This cap closes the rear of a stepper motor and carries its rear bearing. Heights run rearward from the joint with the stator.

- Stator: 48 mm bore, which must centre the cap; 86 mm square outside with recessed corners.
- Bearing: 40 mm across, from 0 to 12 mm, sliding. Two wave washers behind it need 2.4 mm and push with 140 N.
- Four M4 screws arrive from the stator at (24.5, −37) and its quarter turns, seen from the rear. They reach 12.5 mm in and pull 2.5 kN each; the cap must hold them.
- Windings: an octagonal ring with flats toward the four sides, 25.5 to 38.6 mm off the axis at the flats and out to 41.7 mm at the corners, 8 mm high, with wires up to 14 mm.
- Four 2.3 mm leads go out through the −X side. A cover there needs two M3 threads at height 6 mm, 25 mm apart.

The bearing's side load is 50 N. The rotor's air gap is only 0.1 mm. Yearly need: 30,000.

The hollow round the bearing hub, the lead port and the screw bosses would be slow to mill, so the cap is die-cast in A380. The cast walls have draft, and the outer wall is about 3.5 mm thick.

The 0.1 mm air gap settles the machining. Joint face, 47.98 mm spigot and 40.02 mm bearing pocket are turned in one chucking, so the bearing runs true to the stator bore. The spigot is 2 mm long, with a lead-in.

The pocket goes 14.4 mm deep: 12 for the bearing and 2.4 for the washers. The middle of its floor is relieved by 0.5 mm.

The cored hollow is 14.5 mm deep, enough for the windings and the wires behind them. A port 14 mm wide opens it toward the cable. The M4 threads run right through and hold the screws over 12.5 mm, three diameters. The M3 threads have only the wall, about 3.6 mm, which is enough for a light cover.

CAD program (CadQuery, mm):

```python
"""Rear cap."""

import math

import cadquery as cq

SIDE = 86
FLAT = 57  # between the corner recesses
LOBE_R, RECESS_R = 3, 6
CAP_L = 17
TIE_AT = (24.5, 37)  # one tie screw to a side
TIE_D = 4
POLES = 8
BORE = 48
SHOE = 26.5
BEARING_D = 40
WAVE_T = 0.5
WAVE_H = 1.9
WAVE_ROOM = WAVE_H + WAVE_T
REAR_BEARING_AT = 5
DRAFT, CORE_DRAFT, PIN_DRAFT, STOCK = 1.2, 2.5, 1.8, 0.5
EDGE_R, ROOT_R = 1.5, 1
WALL, FLOOR, LOBE_CORE = 3.5, 2.5, 4.5
SPIGOT_D, SPIGOT_L, HUB_CLEAR = BORE - 0.02, 2, 0.2  # centres the cap in the stator's bore
POCKET_D, RELIEF_D, RELIEF_DEPTH = BEARING_D + 0.02, 32, 0.5  # the wave washers stand on the floor round the relief
LEAD_W, LEAD_L = 0.3, 0.5  # lead-ins of spigot and pocket
REAR_POCKET = CAP_L - REAR_BEARING_AT + WAVE_ROOM
PORT_W, PORT_DEPTH = 14, 13.5  # lets the leads out
HOOD_SCREW_AT = 11
HOOD_SCREW_PITCH = 25
HOOD_SCREW_D = 3


def drafted_cone(radius, amount, angle, z):
    """A round core standing on the given z, narrowing by the angle."""
    end_radius = radius - amount * math.tan(math.radians(angle))
    return cq.Solid.makeCone(radius, end_radius, amount, pnt=cq.Vector(0, 0, z))


def tie_places(hand=1):
    """The four tie screws as seen from the front, or with hand -1 from the rear."""
    x, y = TIE_AT[0], hand * TIE_AT[1]
    return [(x, y), (-y, x), (-x, -y), (y, -x)]


def outline():
    """The square frame with its four recessed corners."""
    a, b = SIDE / 2, FLAT / 2
    points = [
        (a, -b), (a, b), (b, b), (b, a), (-b, a), (-b, b),
        (-a, b), (-a, -b), (-b, -b), (-b, -a), (b, -a), (b, -b), (a, -b),
    ]
    recesses = cq.selectors.BoxSelector((-b - 1, -b - 1, -1), (b + 1, b + 1, 1))
    return (
        cq.Sketch()
        .polygon(points)
        .vertices(-recesses)
        .fillet(LOBE_R)
        .reset()
        .vertices(recesses)
        .fillet(RECESS_R)
        .reset()
    )


def octagon(apothem):
    return cq.Sketch().regularPolygon(apothem / math.cos(math.pi / POLES), POLES, 180 / POLES)


def hub(end):
    """The bearing hub as cast, from the spigot's tip to z = end."""
    return drafted_cone(SPIGOT_D / 2 + STOCK, SPIGOT_L + end, -CORE_DRAFT, -SPIGOT_L)


def coil_room():
    """The cored hollow round the hub."""
    return (
        cq.Workplane("XY", origin=(0, 0, -STOCK))
        .placeSketch(octagon(SIDE / 2 - WALL).vertices().fillet(4).reset())
        .extrude(STOCK + CAP_L - FLOOR, taper=CORE_DRAFT)
        .cut(hub(CAP_L))
        .faces(">Z")
        .edges()
        .fillet(ROOT_R)
    )


def lobe_cores(hand):
    """A cored hole in each lobe that has no screw."""
    pin = drafted_cone(LOBE_CORE / 2, STOCK + CAP_L - FLOOR, PIN_DRAFT, -STOCK)
    return cq.Workplane("XY").pushPoints(tie_places(-hand)).eachpoint(lambda loc: pin.moved(loc))


def turned_joint():
    """What the lathe takes off the joint face and the spigot, with its lead-in."""
    spigot, tip = SPIGOT_D / 2, -SPIGOT_L
    return (
        cq.Workplane("XZ")
        .polyline([
            (spigot, HUB_CLEAR), (spigot, tip + LEAD_L), (spigot - LEAD_W, tip),
            (SIDE, tip), (SIDE, 0), (SHOE, 0), (SHOE, HUB_CLEAR),
        ])
        .close()
        .revolve(360, (0, 0), (0, 1))
    )


def bearing_pocket(depth):
    """The bearing pocket with its lead-in, and the relief under the inner ring."""
    pocket, tip = POCKET_D / 2, -SPIGOT_L
    slope = math.tan(math.radians(30))
    return (
        cq.Workplane("XZ")
        .polyline([
            (0, depth + RELIEF_DEPTH), (0, tip), (pocket + LEAD_W, tip),
            (pocket, tip + LEAD_L), (pocket, depth),
            (RELIEF_D / 2 - STOCK * slope, depth),
            (RELIEF_D / 2 - (STOCK + RELIEF_DEPTH) * slope, depth + RELIEF_DEPTH),
        ])
        .close()
        .revolve(360, (0, 0), (0, 1))
    )


def rear_outside():
    return (
        cq.Workplane("XY", origin=(0, 0, -STOCK))
        .placeSketch(outline())
        .extrude(STOCK + CAP_L, taper=DRAFT)
        .faces(">Z")
        .edges()
        .fillet(EDGE_R)
    )


def rear_casting():
    port = (
        cq.Workplane("YZ", origin=(WALL + 2 - SIDE / 2, 0, (PORT_DEPTH - STOCK) / 2))
        .placeSketch(
            cq.Sketch()
            .trapezoid(PORT_W, PORT_DEPTH + STOCK, 90 - CORE_DRAFT)
            .vertices(">Y")
            .fillet(2)
            .reset()
        )
        .extrude(-2 * WALL)
    )
    return rear_outside().union(hub(0)).cut(coil_room()).cut(lobe_cores(-1)).cut(port)


tie_holes = (  # M4, tapped through
    cq.Workplane("XY", origin=(0, 0, -SPIGOT_L))
    .pushPoints(tie_places(-1))
    .circle(TIE_D / 2)
    .extrude(2 * CAP_L)
)
hood_holes = (  # M3
    cq.Workplane("YZ", origin=(-SIDE / 2, 0, CAP_L - HOOD_SCREW_AT))
    .pushPoints([(-HOOD_SCREW_PITCH / 2, 0), (HOOD_SCREW_PITCH / 2, 0)])
    .circle(HOOD_SCREW_D / 2)
    .extrude(WALL + 2)
)

result = (
    rear_casting()
    .cut(turned_joint())
    .cut(bearing_pocket(REAR_POCKET))
    .cut(tie_holes)
    .cut(hood_holes)
)
```
